Wanted, 60,000 times a year: the front half shell of a round floor robot, radius 165 and 77 high, which yields 3 back, or 1.5 aside and 1.5 back, when it meets furniture with 0.1 J. Coordinates are x right, y ahead, z up from the floor at centre. Inside it stand a fixed wall of radius 155.8, which ahead of y 24 is open below z 49, two springs of 5 bore whose front ends lie at (±62,147,31), and two switches at (±121,70.5), whose levers, at z 30.6 to 33.8, must be pushed to 6.1 from those points, along 45° outward, at full travel. Under the fixed wall, a fence of radius 151.5 rises to z 37, notched for springs and switches; a ledge of radius 158.7, which bulges to 160 at bearings 15 and 165°, lies at z 23.3 to 25.8, with windows for the strip's bosses; and a fixed rib between each emitter and its receiver ends at radius 158.2. On top, the shell's rim slides over a deck at z 74, toward a panel of radius 147.8 that is notched for the knob. The body's rear wall ends at y -4.5 at radius 151, and from there its ends slant back outward by 30°. Infrared pairs, 8 between centres, look out at z 42 on bearings 22, 44, 64, 116, 136 and 158° from the right, and single receivers at 81 and 99°. It also carries a dark window 1.5 thick, z 30 to 47, ahead of y 20; a knob with a 16.4 spigot at y 152.7, seated at z 76.5, whose lead has a plug 8 x 4.4; and a bottom strip at z 23, on 2.2 screws at radius 160.3, bearings 24, 72, 108 and 156°.

A curved shell with this many seats is a job for injection moulding, and ABS takes knocks well. The wall is about 3 thick, which leaves 6 to the fixed wall at rest and 3 when pushed in. The ledge comes closer: it has about 3.3 at rest and 0.3 when pushed in, but at its two bulges only 1.9 at rest and 0.1 after a full push on that flank.

Each spring gets a block on the inside with a nose 2.2 across and 5 long, which keeps it in place. The block's root runs on to a curve of radius 163, about 1.1 inside the wall. A flat root at y 150.1 would stop up to 0.85 short of the curved wall over the 2.1 nearest the middle, and the tool would need a knife edge there; a flat one that met the wall all along would poke into the window's pocket at its outer corner. Two shelves, 2.5 thick at the front and 2.1 at the rear, have edges slanted at 45°, almost parallel to the pressed levers, so that they meet them squarely at the end of travel.

The window lies in a pocket in a raised band, so that its face ends flush. Behind it, each infrared pair has two openings with a bar of 2.5 between them, which blocks light from emitter to receiver within the wall; behind it, the fixed ribs do. The openings don't run radially: those near the sides run along x and the others along y, so three slide directions mould them all.

Four bosses reach down to z 23 for the strip. A collar takes the knob, and its floor has a slot of 8.4 x 4.8, which passes the plug.

The model, in build123d:

```python
"""Bumper."""

import math
from build123d import *

SIDES = (1, -1)  # right, left
DRAFT = 1.0
DEEP_DRAFT = 0.6  # ribs, bores and walls that guide
SHELL = 3.0  # outer walls
SMALL = (2.2, 1.75, 2.5, 5.0)
BODY_R = 165
TOP_Z = 77
HEM_Z = 23  # lower edge of the rear wall and the bumper
SHOULDER_R, SHOULDER_Z = 164.3, 68.5  # foot of the rim's chamfer
CROWN_R = 161  # head of the rim's chamfer
RIM_IN_R = 151
RIM_CHAMFER = 1
GAP_SLANT = 30  # the two gaps between bumper and rear wall
BUMPER_END_Y = 4.7
BUMPER_TRAVEL = 3
FLANGE_Z = 74.5
BAND_R, BAND_Z, BAND_TOP, BAND_END_Y = 165.8, 25.5, 60, 6
WINDOW_Z, WINDOW_H, WINDOW_END_Y, WINDOW_T = 38.5, 17, 20, 1.5
EYES = (22, 44, 64, 116, 136, 158)  # bearings of the infrared pairs
DOCK_EYES = (81, 99)
EYE_Z = 42
EYE_W = 16
EYE_H = 7
EYE_BAR = 2.5
FACE_ON = 54  # nearer to the sides than this bearing, openings run along x
KNOB_Y = 152.7
KNOB_BORE_R = 8.3
COLLAR_R = 11.2
COLLAR_Z = 79
KNOB_FLOOR_Z = 76.5
STRIP_SCREW_R, STRIP_SCREWS, STRIP_BOSS_Z = 160.3, (24, 72, 108, 156), 31
BUMPER_SPRING_X, BUMPER_SPRING_Y, BUMPER_SPRING_Z = 62, 126, 31
BUMPER_SPRING = dict(wire=0.5, outer=6, active_coils=12, free_length=25, fitted_length=21)
BUMP_SWITCH_X = 121
BUMP_SWITCH_Y = 70.5
BUMP_SWITCH_TURN = 45
FINGER_T = 2.6
KNOB_SLOT = (8.4, 4.8)  # passes the receiver's plug
FENCE_Z = 37
LEVER_PRESSED = 6.1


def polar(radius, angle, origin=(0, 0)):
    return origin[0] + radius * math.cos(math.radians(angle)), origin[1] + radius * math.sin(math.radians(angle))


def turned(point, angle, about=(0, 0)):
    x, y = point[0] - about[0], point[1] - about[1]
    return polar(math.hypot(x, y), math.degrees(math.atan2(y, x)) + angle, about)


def bearing(start, end):
    return math.degrees(math.atan2(end[1] - start[1], end[0] - start[0]))


def lean(height, angle=DRAFT):
    return abs(height) * math.tan(math.radians(angle))


def oblong(x0, x1, y0, y1, corner=0):
    with BuildSketch() as outline:
        with Locations(((x0 + x1) / 2, (y0 + y1) / 2)):
            if corner:
                RectangleRounded(abs(x1 - x0), abs(y1 - y0), corner)
            else:
                Rectangle(abs(x1 - x0), abs(y1 - y0))
    return outline.sketch


def disc(radius, at=(0, 0)):
    with BuildSketch() as outline:
        with Locations(at):
            Circle(radius)
    return outline.sketch


def figure(*points):
    area = sum(a[0] * b[1] - b[0] * a[1] for a, b in zip(points, points[1:] + points[:1]))
    with BuildSketch() as outline:
        Polygon(*(points if area > 0 else points[::-1]), align=None)
    return outline.sketch


def belt(circles):
    """The outline that a band takes round circles (centre, radius), given anticlockwise."""
    pairs = list(zip(circles, circles[1:] + circles[:1]))
    normals = [bearing(a, b) - math.degrees(math.acos((ra - rb) / math.dist(a, b))) for (a, ra), (b, rb) in pairs]
    with BuildSketch() as outline:
        with BuildLine():
            for ((a, ra), (b, rb)), before, after in zip(pairs, normals[-1:] + normals, normals):
                CenterArc(a, ra, before, (after - before) % 360)
                Line(polar(ra, after, a), polar(rb, after, b))
        make_face()
    return outline.sketch


def tapered(outline, z0, z1, angle=DRAFT, on=Plane.XY):
    """Solids on an outline from z0 to z1, whose sides lean in toward z1."""
    way, solids = Vector(0, 0, z1 - z0), []
    for face in outline.faces():
        solid = Solid.extrude(Pos(0, 0, z0) * face, way)
        if angle:
            sides = [f for f in solid.faces() if abs(f.normal_at().Z) < 0.5]
            solid = solid.draft(sides, Plane((0, 0, z0), z_dir=way), angle)
        solids.append(on.location * solid)
    return solids


def raise_up(outline, z0, z1, angle=DRAFT, on=Plane.XY):
    add(tapered(outline, z0, z1, angle, on))


def sink(outline, z0, z1, angle=DRAFT, on=Plane.XY):
    add(tapered(outline, z0, z1, angle, on), mode=Mode.SUBTRACT)


def pegs(spots, d, z0, z1, angle=DEEP_DRAFT, mode=Mode.ADD):
    """Round posts, d across at z0, that taper toward z1."""
    add([solid for at in spots for solid in tapered(disc(d / 2, at), z0, z1, angle)], mode=mode)


def holes(spots, d, z0, z1, angle=0):
    pegs(spots, d, z0, z1, angle, Mode.SUBTRACT)


def spun(*profile):
    """The solid that an outline of (radius, z) sweeps about z."""
    with BuildPart() as body:
        with BuildSketch(Plane.XZ):
            add(figure(*profile))
        revolve(axis=Axis.Z)
    return Rot(0, 0, 1) * body.part


def radial(angle, z=0):
    """A plane that faces outward at this bearing: its x runs round the body, its y upward."""
    return Plane((0, 0, z), x_dir=(*polar(1, angle + 90), 0), z_dir=(*polar(1, angle), 0))


def flat(at=(0, 0), angle=0):
    return Plane((*at, 0), x_dir=(*polar(1, angle), 0), z_dir=(0, 0, 1))


def behind(end_y):
    """All that lies behind the slanted gaps, whose line crosses the rim's inner edge at end_y."""
    inner, outer = (RIM_IN_R - 6, end_y + lean(6, GAP_SLANT)), (BODY_R + 15, end_y - lean(BODY_R + 15 - RIM_IN_R, GAP_SLANT))
    right = [inner, outer, (outer[0], -outer[0])]
    return figure(*right, *[(-x, y) for x, y in right[::-1]])


def notched_disc(radius, notch_y, blend):
    """A disc that gives way to the knob."""
    with BuildSketch() as outline:
        Circle(radius)
        add(disc(COLLAR_R + 0.4, (0, notch_y)), mode=Mode.SUBTRACT)
        fillet(outline.vertices().filter_by(lambda v: v.Y > radius - 5 and 5 < abs(v.X) < 15), blend)
    return outline.sketch


def facing(angle):
    """The plane along whose normal an opening at this bearing runs through the bumper."""
    return radial(0 if angle < FACE_ON else 180 if angle > 180 - FACE_ON else 90)


def stripe(end_y, z0, z1):
    """A stripe round the front with round ends, as a solid across the whole body."""
    return tapered(oblong(end_y, 2 * BODY_R, z0, z1, (z1 - z0) / 2 - 0.5), -BODY_R - 5, BODY_R + 5, 0, Plane.YZ)


def window_shell(play):
    with BuildPart() as shell:
        add(spun((BAND_R - WINDOW_T, BAND_Z), (BAND_R + play, BAND_Z), (BAND_R + play, BAND_TOP), (BAND_R - WINDOW_T, BAND_TOP)))
        add(stripe(WINDOW_END_Y - play, WINDOW_Z - WINDOW_H / 2 - play, WINDOW_Z + WINDOW_H / 2 + play), mode=Mode.INTERSECT)
    return shell.part


def bumper_outside():
    return spun((0, HEM_Z), (BODY_R, HEM_Z), (SHOULDER_R, SHOULDER_Z), (CROWN_R, TOP_Z), (0, TOP_Z))


def bumper_inside():
    return spun((0, 0), (BODY_R - SHELL + 0.35, 0), (BODY_R - SHELL - 0.7, SHOULDER_Z - 0.5), (CROWN_R - 1.5, FLANGE_Z - 0.5), (RIM_IN_R, FLANGE_Z), (0, FLANGE_Z))


def bump_plane(side):
    return flat((side * BUMP_SWITCH_X, BUMP_SWITCH_Y), -side * BUMP_SWITCH_TURN)


def bump_finger(side):
    """A shelf whose slanted edge presses the lever home, and then lands on the fence."""
    reach, wall_r = LEVER_PRESSED + BUMPER_TRAVEL * math.cos(math.radians(BUMP_SWITCH_TURN)), BODY_R - SHELL + 0.7
    (x0, y0), (x1, y1) = [tuple(bump_plane(side).from_local_coords((side * along, reach)))[:2] for along in (1, 18)]
    with BuildPart() as finger:
        raise_up(figure((x0, y0), (x1, y1), (side * BODY_R, y1 + 0.5), (x0 - side * 0.6, y0 + 35)) & disc(wall_r), STRIP_BOSS_Z, FENCE_Z, 0)
        add(tapered(oblong(-BODY_R, BODY_R, 0, STRIP_BOSS_Z + FINGER_T), -y0 - 35, 0, DEEP_DRAFT, Plane.XZ), mode=Mode.INTERSECT)
    return finger.part


inside_r = BODY_R - SHELL
with BuildPart() as band:
    add(spun((inside_r, BAND_Z - 1), (BODY_R - 0.4, BAND_Z - 1), (BAND_R, BAND_Z + 1.5), (BAND_R, BAND_TOP - 7), (BODY_R - 0.9, BAND_TOP + 1), (inside_r, BAND_TOP + 1)))
    add(stripe(BAND_END_Y, BAND_Z - 0.8, BAND_TOP + 0.8), mode=Mode.INTERSECT)
with BuildPart() as bevel:  # of the rim's inner edge; it runs out before the collar
    add(spun((0, TOP_Z - RIM_CHAMFER), (RIM_IN_R, TOP_Z - RIM_CHAMFER), (RIM_IN_R + RIM_CHAMFER, TOP_Z), (0, TOP_Z)))
    holes([(0, KNOB_Y)], 2 * COLLAR_R + 5, FLANGE_Z, TOP_Z)
with BuildPart() as bumper:
    add(bumper_outside())
    add(band.part)
    pegs([(0, KNOB_Y)], 2 * COLLAR_R + 0.2, SHOULDER_Z + 0.5, COLLAR_Z)
    add(bumper_inside(), mode=Mode.SUBTRACT)
    sink(notched_disc(RIM_IN_R + 0.1, KNOB_Y, 22), FLANGE_Z - 1, TOP_Z, 0)
    add(bevel.part, mode=Mode.SUBTRACT)
    sink(behind(BUMPER_END_Y), TOP_Z, 0, -DEEP_DRAFT)
    holes([(0, KNOB_Y)], 2 * KNOB_BORE_R, COLLAR_Z, KNOB_FLOOR_Z)
    sink(oblong(-KNOB_SLOT[0] / 2, KNOB_SLOT[0] / 2, KNOB_Y + 1.9, KNOB_Y + 1.9 + KNOB_SLOT[1], 0.8), KNOB_FLOOR_Z, FLANGE_Z - 1, 0)
    add(window_shell(0.15), mode=Mode.SUBTRACT)
    pair = [(s * EYE_BAR / 2, s * EYE_W / 2) for s in SIDES]
    for angle, spans in [(a, pair) for a in EYES] + [(a, [(-5.5, 5.5)]) for a in DOCK_EYES]:  # openings behind the window
        for span in spans:
            sides = [facing(angle).to_local_coords(Vector(*turned((inside_r + 1.1, across), angle), 0)).X for across in span]
            sink(oblong(*sides, EYE_Z - EYE_H / 2, EYE_Z + EYE_H / 2, 1), 100, BODY_R + 2, 0, facing(angle))
    # bosses for the strip, seats for the springs, fingers for the switches
    for angle in STRIP_SCREWS:
        raise_up(belt([((STRIP_SCREW_R, 0), 2.55), ((STRIP_SCREW_R + 1.3, 0), 2.7)]), STRIP_BOSS_Z, HEM_Z, DEEP_DRAFT, flat(angle=angle))
    holes([polar(STRIP_SCREW_R, a) for a in STRIP_SCREWS], SMALL[1] + 0.1, HEM_Z, STRIP_BOSS_Z, DEEP_DRAFT)
    seat_y = BUMPER_SPRING_Y + BUMPER_SPRING["fitted_length"]
    for side in SIDES:
        x = side * BUMPER_SPRING_X
        with BuildPart(mode=Mode.PRIVATE) as seat:  # its curved root ends inside the wall, short of the window's pocket
            raise_up(oblong(x - 3.6, x + 3.6, BUMPER_SPRING_Z - 1.3, BUMPER_SPRING_Z + 1.3), -seat_y - 6, -seat_y, DRAFT, Plane.XZ)
            add(tapered(disc(inside_r + 1), HEM_Z, FENCE_Z, 0), mode=Mode.INTERSECT)
        add(seat.part)
        raise_up(disc(1.1, (x, BUMPER_SPRING_Z)), -seat_y, 5 - seat_y, DRAFT, Plane.XZ)
        add(bump_finger(side))

result = bumper.part
```
